On each side of a cleaning robot a small pod looks out for walls with an infrared range sensor. We need the pod's front window: it lies on a flat face of 76 x 50 mm with 11 mm corners, over a 20 mm hole 12 mm off the middle on the long axis, and the sensor is stuck to its back through that hole. It must pass infrared, hide what is behind it, and survive brushing along shelves and wet cloths. 3,000 a year, right and left together.

Polycarbonate tinted with an infrared-passing dye meets both optical wishes: it looks black to the eye and lets infrared through. The order must name such a grade, because the usual carbon black would blind the sensor. Polycarbonate is also tough enough not to crack when it knocks against shelving, but it is soft, and bare it would soon be scratched dull in front of the sensor. The front therefore needs a clear hard coat that passes infrared; the back stays uncoated for the bond.

I cover the whole pod face and not only the hole, so there is no small disc to line up and no visible edge round the sensor. The plate is 74 x 48 mm with 10 mm corners, which leaves an even 1 mm border on the pod. It is flat and 2 mm thick all over, so the sensor looks through one even thickness wherever it is stuck.

The edges slope in at 25 degrees toward the front. A shelf edge or a cloth then slides over the plate and does not catch under it, and the slope also frees the part from the mould.

The outline is symmetrical, so turning it round suits either side of the robot and one mould makes both. It has no screws or clips: its flat back is bonded to the pod.

CAD program (CadQuery, mm):

```python
"""Pod face."""

import cadquery as cq

POD_FACE = (74, 48)

result = (
    cq.Workplane("XY")
    .placeSketch(cq.Sketch().rect(*POD_FACE).vertices().fillet(10))
    .extrude(2, taper=25)
)
```
